A thick rubber-covered welding lead, 20 mm in diameter, sweeps past the corner of a sheet steel case each time the machine's head moves. The lead must bend round this part and never touch the steel edge.

Measure from the case's front wall, where it ends at the rear panel (x = 0, positive beyond the case), and down from the case's top. The lead crosses the corner with its axis 20 to 30 mm below the top. The wall has two M3 fixing points at x = −12, at 12 and 32 mm below the top.

The lead slides and presses lightly, thousands of times a year, in a dusty workshop. Nothing metallic may rub on it. Quantity is 200 a year.

The lead needs a smooth, round corner that stands proud of the steel. Acetal slides well against rubber and insulates, and at this quantity it is easily milled from a block.

The guard is 32 mm long, 12 mm thick and 36 mm high. Both upright ends are full 6 mm radii. One end reaches 8 mm beyond the case, so the lead meets plastic before it can reach the sheet's edge. The guard covers 3 to 39 mm below the case's top. The lead, with its 10 mm radius, takes up 10 to 40 mm, and its axis always bears on the guard.

Two 3.4 mm holes take the M3 screws. Counterbores 6.5 mm wide and 5 mm deep sink the heads well below the surface, where the lead can't rub on them. Seven millimetres of acetal remain under each head.

The model, in CadQuery:

```python
"""Lead guard.

GUARD and its screws are placed from the case's own origin: the brief's x = 0 is x = 350 here,
the case's top is z = 305 and the outside of its front wall is y = -100.
The solid itself stands on z = 0, centred in x and y, with its back toward +y.
"""

import cadquery as cq

CLEARANCE = {3: 3.4, 4: 4.5, 5: 5.5, 6: 6.6, 8: 9}  # ISO 273 medium
COUNTERBORE = {3: 6.5, 4: 8, 5: 10, 6: 11, 8: 13.5}

CASE_HALF = 100
REAR_SCREW_X = 338
GUARD = (342 - 16, 342 + 16, -CASE_HALF - 12, -CASE_HALF, 266, 302)  # the lead bends round it, not round the case's edge
GUARD_SCREWS = [(REAR_SCREW_X, 273), (REAR_SCREW_X, 293)]

x0, x1, y0, y1, z0, z1 = GUARD
width, thick, height = x1 - x0, y1 - y0, z1 - z0

result = (
    cq.Workplane("XY")
    .slot2D(width, thick)
    .extrude(height)
    .copyWorkplane(cq.Workplane("XZ", origin=(0, -thick / 2, 0)))
    .pushPoints([(x - (x0 + x1) / 2, z - z0) for x, z in GUARD_SCREWS])
    .cboreHole(CLEARANCE[3], COUNTERBORE[3], 5)
)
```
